Behind a clear pane in a kiosk's roof box, five glowing rings recede toward a light panel. This part is one of two that together form the wall round them, so 400 are needed a year. Each ring is 450 × 187 mm outside, with corners of 25 mm radius, and 6 mm thick; their front faces lie 58.5, 133.5, 208.5, 283.5 and 358.5 mm behind the pane. The panel has the same outline, is 10 mm thick and follows directly behind the last ring, ending 374.5 mm from the pane. The wall holds rings and panel (0.7 kg) in place, should glow softly itself, and stays dry indoors. Its front edge is glued to the back of the pane, and nothing else carries it.

The wall has to pass light and hide what lies behind it, which suits opal acrylic. At 3 mm it carries the rings and a 0.7 kg panel easily.

A closed hoop would have to be bent round and joined on its form, and the rings could then only be pushed in from an end. I split it at the middle of top and bottom instead. Each half is a laser-cut strip with two hot bends, and opens sideways, so the rings are glued into one half in plain view before the other closes over them. The two halves are the same piece, one turned by 180 degrees.

The inside radius is 25 mm, to match the rings. The length of 374.5 mm runs from the pane to the back of the light panel.

CAD program (OpenSCAD, mm):

```openscad
// Light tunnel: its left half, drawn where it sits in the kiosk.
//
// x runs to the right from the kiosk's middle, y back from its door's face, z up from the floor. The back of the pane is at y = 16.5.

$fn = 96;
eps = 0.01;

function spaced(middle, pitch, count) = [for (k = [0 : count - 1]) middle + (k - (count - 1) / 2) * pitch];

PLATE = 1.5;
ROOF_Y = [12, 788];
LIGHT = [0, 450, 2008, 2195, 25];  // x0, x1, z0, z1, corner radius
LIGHT_T = 3;
LIGHT_RING = 6;
LIGHT_RINGS_Y = spaced(225, 75, 5);  // five rings recede in a tunnel behind the pane, and the light panel closes it
TUNNEL_Y = [ROOF_Y[0] + PLATE + LIGHT_T, LIGHT_RINGS_Y[len(LIGHT_RINGS_Y) - 1] + LIGHT_RING + 10];
LIGHT_X = (LIGHT[0] + LIGHT[1]) / 2;

// A rectangle from (x0, z0) to (x1, z1) with corners of radius r.
module outline(x0, x1, z0, z1, r) {
    translate([x0 + r, z0 + r])
        offset(r = r)
            square([x1 - x0 - 2 * r, z1 - z0 - 2 * r]);
}

// Extrudes a section, drawn in x, z, from start to end along y.
module prism_y(start, end) {
    translate([0, end, 0])
        rotate([90, 0, 0])
            linear_extrude(height = end - start)
                children();
}

// The section of a band rolled round the left half of a rounded outline, ending at x = seam.
module half_hoop(x0, x1, z0, z1, r, t, seam) {
    difference() {
        outline(x0, x1, z0, z1, r);
        outline(x0 + t, x1 - t, z0 + t, z1 - t, r - t);
        translate([seam, z0 - eps])
            square([x1 - seam + eps, z1 - z0 + 2 * eps]);
    }
}

module light_tunnel() {
    x0 = LIGHT[0];
    x1 = LIGHT[1];
    z0 = LIGHT[2];
    z1 = LIGHT[3];
    r = LIGHT[4];
    prism_y(TUNNEL_Y[0], TUNNEL_Y[1])
        half_hoop(x0 - LIGHT_T, x1 + LIGHT_T, z0 - LIGHT_T, z1 + LIGHT_T, r + LIGHT_T, LIGHT_T, LIGHT_X);
}

light_tunnel();
```
